If a robot's elbow overruns, a cast lug on it must hit something solid on the upper arm. We need that block, one for each end of the travel, so 800 a year.

Datum is the elbow's axis and the flat floor of the round recess in the arm. At each place the floor has an 8 mm dowel hole at radius 83.5 and, 8° to either side at the same radius, an M8 thread 17 deep.

The lug sweeps past at radius 75 to 91.5. It strikes a polyurethane pad, 10 mm thick, that is glued to the block's end. The pad is 16 mm wide radially and 22 high, with its middle 27 mm above the floor.

The elbow's turning boss reaches radius 72. The recess wall is at 94, with a 2 mm fillet at its foot. Keep under 46 mm high, for the elbow's zero mark, on a cast pad, sweeps over the block there, out to radius 79. The drive's peak is 612 N m, and the elbow can arrive at 197° a second with a payload of 12 kg, 0.85 m from its axis. The motor's rotor, 1.36 kg and 64 mm across, turns 121 times as fast. It gets dusty and wet.

At radius 83.5 the drive pushes with 612 / 0.0835 = 7.3 kN. Two M8 screws of class 12.9, at 29 kN each, hold 2 x 29 x 0.15 = 8.7 kN by friction, and the dowel backs them up.

That is for a steady push; a hit at full speed is more than friction holds. The payload then carries 51 J, and the rotor, at 416 rad/s, another 60 J. If the pad gives 5 mm, half its thickness, the force is 111 / 5 + 7.3 = 29.5 kN on average and some 59 kN at its peak. The screws slip, and about 50 kN falls on the dowel. A soft 8 mm dowel shears at some 15 kN, and a hardened one, ISO 8734, at some 45 kN, so the block as drawn doesn't hold such a hit.

The two blocks must become one: a sector of 76° over both places, with the same ends, on all four screws and two hardened dowels, one to an arm. Friction then holds 17.4 kN. Of the other 42 kN, the dowel nearer the blow takes about three quarters, 32 kN, which it bears. The arm's own mass adds to the blow, so the stop must also be tried at full speed before the series is made. On 8 x 12 mm of S235, 32 kN is 333 MPa, which stretches the hole. So after any such hit, the block, the pads, the dowels and the screws are changed, and the arm's dowel holes are checked.

The block is a sector of a ring, from radius 75 to 92. It clears the boss by 3 mm and ends where the recess's fillet begins. Its flat ends are 17 mm wide, enough for the pad. The pad's top is at 38 mm, so a height of 44 backs it fully, and stays 2 mm under the pad of the zero mark.

The push also tips the block: 7.3 kN x 27 mm = 197 N m. Over a span of 28°, some 40 mm, the screws' preload resists with about 1170 N m about the far edge. At 59 kN the push tips with 1590 N m, which they don't hold; the four screws of the joined block resist with over 2300 N m.

The screw heads are sunk 8.5 mm, in 13.5 mm counterbores. The shape is symmetrical, so one part serves both ends. It is milled from S235 and painted, but not on its underside or on the floors of the counterbores, and the arm's floor under it stays bare too: paint there would creep and slacken the screws. The pad keeps the lug off the steel, so the block itself needn't be hardened.

CAD program (build123d, mm):

```python
"""Elbow stop."""

import math
from collections import namedtuple
from build123d import *

ORIGIN = ((0, 0),)
Holes = namedtuple("Holes", "axis face way spots d depth pitch through", defaults=(0, False))  # with a pitch they are tapped
CLEAR = {3: 3.4, 4: 4.5, 5: 5.5, 6: 6.6, 8: 9, 10: 11}
DOWEL = {4: 10, 6: 16, 8: 24}  # diameter and length; half of it stands in each piece


def polar(r, angle, centre=(0, 0)):
    return centre[0] + r * math.cos(math.radians(angle)), centre[1] + r * math.sin(math.radians(angle))


def drilled(axis, face, way, spots, d, depth):
    return Holes(axis, face, way, spots, d, depth, 0, True)


def pinned(axis, face, way, spots, d):
    return Holes(axis, face, way, spots, d, DOWEL[d] / 2 + 1)


Stop = namedtuple("Stop", "r span height screw_angle pad angles")  # a steel block on two M8 screws and a dowel; pad: the height of its pad's middle
ELBOW_STOP = Stop((75, 92), 28, 44, 8, 27, (-114, -66))
STOP_SINK = (13.5, 8.5)
ADD, CUT = Mode.ADD, Mode.SUBTRACT


def square_to(axis, height=0):
    """The sketch plane square to an axis: its coordinates are (y, z) for "x", (x, z) for "y" and (x, y) for "z"."""
    return {"x": Plane.YZ.offset(height), "y": Plane.XZ.offset(-height), "z": Plane.XY.offset(height)}[axis]


def point(axis, height, spot=(0, 0)):
    return square_to(axis, height).from_local_coords(spot)


def slab(axis, sketch, start, end, mode=ADD, taper=0):
    """Extrudes a sketch along an axis; with taper it narrows toward the end."""
    way = point(axis, end) - point(axis, start)
    for face in sketch.faces():
        face = square_to(axis, start) * face
        face = face if face.normal_at().dot(way) > 0 else -face
        extrude(face, amount=way.length, taper=taper, mode=mode)


def rod(axis, d, start, end, at=ORIGIN, mode=ADD):
    """Cylinders along an axis."""
    way = point(axis, end) - point(axis, start)
    with Locations(*[Plane(point(axis, start, spot), z_dir=way) for spot in at]):
        Cylinder(d / 2, way.length, align=(Align.CENTER, Align.CENTER, Align.MIN), mode=mode)


def bore(axis, d, start, end, at=ORIGIN):
    rod(axis, d, start, end, at, CUT)


def band(r0, r1, a0, a1):
    """A sector of a ring."""
    with BuildSketch() as sketch:
        with BuildLine():
            for r in (r0, r1):
                ThreePointArc(*[polar(r, a) for a in (a0, (a0 + a1) / 2, a1)])
            for a in (a0, a1):
                Line(polar(r0, a), polar(r1, a))
        make_face()
    return sketch.sketch


def tap_drill(h):
    return round(h.d - h.pitch + 0.01, 1)


def drill_depth(h):
    return h.depth + (0 if h.through else 3 * h.pitch)


def holes(*sets):
    """Cuts sets of holes. A blind thread has three pitches of drilled hole under it."""
    for h in sets:
        bore(h.axis, h.d, h.face - h.way * 0.5, h.face + h.way * (h.depth + 0.5 * h.through), h.spots)
        if h.pitch and not h.through:
            bore(h.axis, tap_drill(h), h.face, h.face + h.way * drill_depth(h), h.spots)


def stop_outline(stop):
    return band(*stop.r, -stop.span / 2, stop.span / 2)


def stop_holes(stop):
    """The screw holes, their counterbores, and the dowel hole."""
    screws = [polar(sum(stop.r) / 2, k * stop.screw_angle) for k in (-1, 1)]
    return drilled("z", stop.height, -1, screws, CLEAR[8], stop.height), Holes("z", stop.height, -1, screws, *STOP_SINK), pinned("z", 0, 1, [(sum(stop.r) / 2, 0)], 8)


stop = ELBOW_STOP

with BuildPart() as part:
    slab("z", stop_outline(stop), 0, stop.height)
    holes(*stop_holes(stop))

result = part.part
```
